- Job: hold a robot's cable trunk where it loops over the elbow joint.
- Datum: the elbow axis, and the flat side face of the elbow housing that is square to it.
- Fixing points: two M5 threads in that face, 96 mm above the axis and 10 mm either side of its vertical centre line.
- Trunk: 15 mm thick, parallel to the axis and directly above it, held 75 mm out from the face. Its P-clip is 12 mm wide; the clip's M5 × 6 screw, through its 2 mm band, sits 17 mm to one side of the trunk and its base 111 mm above the axis.
- Below: a stop lug on the neighbouring arm passes at up to 105.3 mm radius from the axis.
- Above: an M32 cable gland sits in the same face, on its vertical centre line, 130 mm above the axis. Its body and nut are hexagons, 36 mm across flats.
- Load: allow 50 N for a snatched cable.
- Environment: oil mist.
- Quantity: 300 a year.

Between the clip's base at 111 mm and the lug at 105.3 mm there are 5.7 mm, and the bracket must fit in them. A plain angle of 3 mm S235, laser-cut, bent and painted, leaves 2.7 mm. The clip's screw comes 1 mm through the web, but 17 mm off centre, so its tip stays 108 mm from the axis. A 10 mm screw would hit the lug.

The gland above is closer. Its centre is 130 − 111 = 19 mm above the web; its flats reach 18 mm and its corners 18/cos 30° = 20.8 mm. A flat would clear an unbroken web by 1 mm, but a corner would stand 1.8 mm into it, and the gland couldn't be turned with the bracket on. So a window 24 mm wide runs from the foot through the bend to 30 mm out, past the gland's 26 mm. The corners turn in it with √(12² + 19²) − 20.8 = 1.7 mm to spare at its edges. It is lasered with the outline, before bending.

It is stiff enough for the 2.7 mm above the lug. Beside the window 2 × 12 mm of the web remain, on which a 50 N snatch at 75 mm gives 50 × 75/36 = 104 MPa, under half of S235's yield, and bends the web about 0.6 mm.

The web is 84 mm long, so the clip at 75 mm lies fully on it. The clip's thread is tapped in the sheet 17 mm off centre, which puts the trunk over the axis. The 48 mm width leaves metal round that thread. The foot is 22 mm long, with two 5.5 mm holes set 15 mm from the web's outer face, clear of the bend.

CAD program (OpenSCAD, mm):

```openscad
// Elbow bracket. x points up, and x = 0 is 111 mm above the elbow axis; z points out from the housing's side face, which is z = 0.

$fn = 96;
eps = 0.01;

clip_arm = 17;

// An angle: the foot lies on z = 0 toward -x, the web's outer face is x = 0. clip: the thread (y, z) for a cable clip.
thick = 3;
wide = 48;
high = 84;
screw = 5;
pitch = 20;
clip = [clip_arm, 75];
clip_d = 5;

bracket_back = 15;
screw_clear = 5.5;
foot = max(bracket_back + 1.4 * screw, 5.2 * thick);

// from the foot through the bend to z = 30; the gland's corners turn in it
window_at = [-7, 0, 10];
window_long = 24;
window_wide = 40;
window_corner = 3;
window_rise = 8;

function arc(centre, r, from, to, steps = $fn / 4) =
    [for (i = [0:steps]) let (a = from + (to - from) * i / steps)
        centre + r * [cos(a), sin(a)]];

module section() {
    bend = [-2 * thick, 2 * thick];
    polygon(concat(
        [[-foot, 0]],
        arc(bend, 2 * thick, -90, 0),
        [[0, high], [-thick, high]],
        arc(bend, thick, 0, -90),
        [[-foot, thick]]
    ));
}

module bracket_holes() {
    for (s = [1, -1])
        translate([-bracket_back, s * pitch / 2, -eps])
            cylinder(d = screw_clear, h = thick + 2 * eps);

    translate([-thick - eps, clip[0], clip[1]])
        rotate([0, 90, 0])
            cylinder(d = clip_d, h = thick + 2 * eps);
}

module gland_window() {
    translate(window_at)
        rotate([90, 0, 90])
            linear_extrude(window_rise)
                offset(r = window_corner)
                    square([window_long - 2 * window_corner, window_wide - 2 * window_corner], center = true);
}

difference() {
    rotate([90, 0, 0])
        linear_extrude(wide, center = true)
            section();
    bracket_holes();
    gland_window();
}
```
